This piece holds the inner end of a quadcopter's arm. Two of them, one above and one below, close round a carbon-fibre tube of 25 mm diameter and fill the 30 mm between two flat hub plates.

Datum: the tube's axis, at the middle of the joint. Four M3 bolts pass through plates and pieces at ±13.5 mm along the tube and ±15.5 mm across it, each tightened to 750 N. A fifth M3 screw crosses the tube at the datum; its head and nut sit on the backs of the pieces, in a 24 mm round opening in each plate. The plates end 20.5 mm outboard of the datum.

The motor pushes up with 50 N, 233 mm outboard. The tube must not slip or be crushed, and it must come out again for repair. Rain gets in. We need 8,000 a year, and every gram counts eight times per aircraft.

With 8,000 a year and the same profile from end to end, this is a job for an extrusion: 6061-T6, sawn to 38 mm, drilled from the back and anodised. The anodising separates the aluminium from the carbon when both are wet.

Each half is 14.25 mm high, so a pair on its tube leaves a 1.5 mm split. The bolts therefore squeeze the tube and don't just close metal on metal. Over the tube 2.5 mm of crown remains.

To save weight, the corners beside the seat are hollow, with walls and back of 2 mm and a 1.5 mm lip along the split. That saves about 13 g a piece.

The arm's moment is 50 N × 233 mm = 11.7 N m. Over 27 mm and two bolts it lifts each by about 216 N, well under 750 N. At 38 mm long, 3.8 mm of metal stays beyond the end holes. Holes are 3.4 mm, to allow for the section's scatter.

The part in CadQuery (millimetres):

```python
"""Root clamp."""

import cadquery as cq

BAY = 30  # clear height between the hub plates
TUBE_D = 25
CLAMP_WIDTH = 40
ROOT_SECTION = {"height": BAY, "gap": 1.5, "wall": 2, "back": 2, "lip": 1.5, "void_r": 0.6}  # lip: the wall along the split
CLAMP_EDGE_R = 0.4
BOLT_SPAN = 31  # across the tube
CLAMP_HOLE = 3.4  # M3, with room for the extrusion's scatter
ROOT_LENGTH = 38
ROOT_BOLT_PITCH = 27  # along the tube


def grid(x_pitch, y_pitch, x=0, y=0):
    return [(x + i * x_pitch / 2, y + j * y_pitch / 2) for i in (-1, 1) for j in (-1, 1)]


ROOT_CLAMP_HOLES = [*grid(ROOT_BOLT_PITCH, BOLT_SPAN), (0, 0)]


def clamp_section(height, gap, wall, back, lip, void_r):
    """An extrusion: half a tube seat between two hollow corners. The origin is the tube's axis; height is that of both halves on their tube."""
    half_height = (height - gap) / 2
    void_height = half_height - lip - back
    outline = (
        cq.Sketch()
        .push([(0, gap / 2 + half_height / 2)])
        .rect(CLAMP_WIDTH, half_height)
        .reset()
        .circle(TUBE_D / 2, mode="s")
        .reset()
        .vertices()
        .fillet(CLAMP_EDGE_R)
        .reset()
    )
    voids = (
        cq.Sketch()
        .push([(0, gap / 2 + lip + void_height / 2)])
        .rect(CLAMP_WIDTH - 2 * wall, void_height)
        .reset()
        .circle(TUBE_D / 2 + wall, mode="s")
        .reset()
        .vertices()
        .fillet(void_r)
        .reset()
    )
    return outline, voids


section = ROOT_SECTION
length = ROOT_LENGTH
holes = ROOT_CLAMP_HOLES

outline, voids = clamp_section(**section)

half = (
    cq.Workplane("YZ")
    .placeSketch(outline)
    .extrude(length / 2, both=True)
    .cut(cq.Workplane("YZ").placeSketch(voids).extrude(length / 2, both=True))
    .faces(">Z")
    .workplane(origin=(0, 0, 0))
    .pushPoints(holes)
    .hole(CLAMP_HOLE)
)

result = half
```
